This is the floor of a steam autoclave on castors. The loaded machine weighs 124 kg, plus 150 N on its open lid. Take x (right) and y (rear) from the centre of its upper face.

- Castors below, M12 stems: (−175, ±175) and (210, ±175).
- Vessel feet on top, M8 bolts: (±145, ±145).
- Four electrical units on top, M3 screws at (−170±45, 72), (−200±26, 22), (−180±31, −22), (−170±50, −75); M5 earth stud at (185, −50).
- A 12 mm steam tube comes down at (−92, 216), then shifts to x = −80.
- The cabinet is 488 mm square inside and ends 42 mm below the upper face. At the front left it folds in to x = −243, as far as y = −220.
- The removable left panel takes M4 screws at y = ±110, 24 mm down.

Cooling air enters from below. We need 1,500 a year.

The feet stand 42 to 72 mm from the nearest castors, so the load bends the plate between them. I laser cut it from 3 mm 304 and fold a 40 mm flange down on each side. One such strip on edge has 3 × 40³ / 12 = 16,000 mm⁴, while the whole 488 mm sheet lying flat has only 1,100. The flanges also give the cabinet's walls something to be spot welded to, and end 2 mm above its lower edge.

At 3 mm the plate holds six turns of M3 and four of M4, so the units and the left panel screw straight into it without nuts. The left flange stops at y = −218, which clears the cabinet's fold by 2 mm. The steam tube gets a slot of 28 by 16 mm, because a round hole close to its size would stop the 12 mm sideways shift. Nine slots of 90 by 6 mm at the front let the air in.

CAD program (OpenSCAD, mm):

```openscad
// Base. z = 0 is the ground under the castors; the upper face lies at z = 102.

$fn = 96;

CAB = 490;
SHEET = 1;
WALL = CAB / 2;
RETURN = 25;
BASE_Z = 102;
BASE_T = 3;
BASE_FLANGE = 40;
FOOT_SCREW_Y = 110;
FOOT_SCREW_Z = 78;
// air inlet in the base
VENT_L = 90;
VENT_W = 6;
VENT_Y = -212;
VENT_PITCH = 14;
VENTS = 9;
CASTOR_Y = 175;
// fixed castors stand far out on the side that the lid swings to
SWIVEL_X = -175;
FIXED_X = 210;
BORE = 340;
PLATE = 3;
R_OUT = BORE / 2 + PLATE;
FOOT_HOLE = 32;
RELIEF_X = -80;
RELIEF_Y = 216;
RELIEF_D = 12;
RELAY_AT = [-170, 72];
CUTOUT_AT = [-200, 22];
CONTACTOR_AT = [-180, -22];
SUPPLY_AT = [-170, -75];
EARTH_AT = [185, -50];
RELAY_HOLES = 90;
CUTOUT_HOLES = 52;
CONTACTOR_HOLES = 62;
SUPPLY_HOLES = 100;
eps = 0.01;

// An upright area with its two top corners rounded.
module arch(half, top, bottom, r) {
    hull() {
        for (s = [-1, 1])
            translate([s * (half - r), top - r]) circle(r);
        translate([-half, bottom]) square([2 * half, top - r - bottom]);
    }
}

// The section of a sheet with both ends folded down; bends have one thickness inside.
module strip(half, top, flange, t) {
    difference() {
        arch(half, top, top - flange, 2 * t);
        arch(half - t, top - t, top - flange - eps, t);
    }
}

// A square sheet with four flanges folded down.
module tray(half, top, flange, t) {
    for (turn = [0, 90])
        rotate([90, 0, turn])
            linear_extrude(2 * (half - 2 * t), center = true)
                strip(half, top, flange, t);
}

module slot(length, width) {
    hull()
        for (s = [-1, 1])
            translate([s * (length - width) / 2, 0]) circle(d = width);
}

function polar(r, angle) = [r * cos(angle), r * sin(angle)];

LEG_ANGLES = [45, 135, 225, 315];
FEET = [for (a = LEG_ANGLES) polar(R_OUT + FOOT_HOLE, a)];
CASTORS = [for (x = [SWIVEL_X, FIXED_X], s = [-1, 1]) [x, s * CASTOR_Y]];
UNITS = [
    [RELAY_AT, RELAY_HOLES],
    [CUTOUT_AT, CUTOUT_HOLES],
    [CONTACTOR_AT, CONTACTOR_HOLES],
    [SUPPLY_AT, SUPPLY_HOLES]
];
UNIT_SCREWS = [for (u = UNITS, s = [-1, 1]) u[0] + [s * u[1] / 2, 0]];
BASE_HOLES = [
    for (at = CASTORS) [at, 12.5],
    for (at = FEET) [at, 9],
    [EARTH_AT, 5.3]
];
BASE_SLOTS = [
    for (k = [0 : VENTS - 1]) [[0, VENT_Y + k * VENT_PITCH], [VENT_L, VENT_W]],
    [[RELIEF_X - 5, RELIEF_Y], [RELIEF_D + 16, RELIEF_D + 4]]
];
BASE_FLAT = WALL - SHEET - 2 * BASE_T;
BASE_NOTCH_Y = RETURN + 2 - WALL;

difference() {
    tray(WALL - SHEET, BASE_Z, BASE_FLANGE, BASE_T);

    translate([0, 0, BASE_Z - BASE_T - eps])
        linear_extrude(BASE_T + 2 * eps) {
            for (h = BASE_HOLES)
                translate(h[0]) circle(d = h[1]);
            for (s = BASE_SLOTS)
                translate(s[0]) slot(s[1][0], s[1][1]);
            for (at = UNIT_SCREWS)
                translate(at) circle(1.5);  // M3
        }

    // room for the cabinet's return
    translate([-BASE_FLAT - RETURN, BASE_NOTCH_Y - RETURN, BASE_Z - BASE_FLANGE - eps])
        cube([RETURN, RETURN, BASE_FLANGE + 2 * eps]);

    for (s = [-1, 1])
        translate([-WALL, s * FOOT_SCREW_Y, FOOT_SCREW_Z])
            rotate([0, 90, 0])
                cylinder(r = 2, h = 4 * BASE_T, center = true);  // M4
}
```
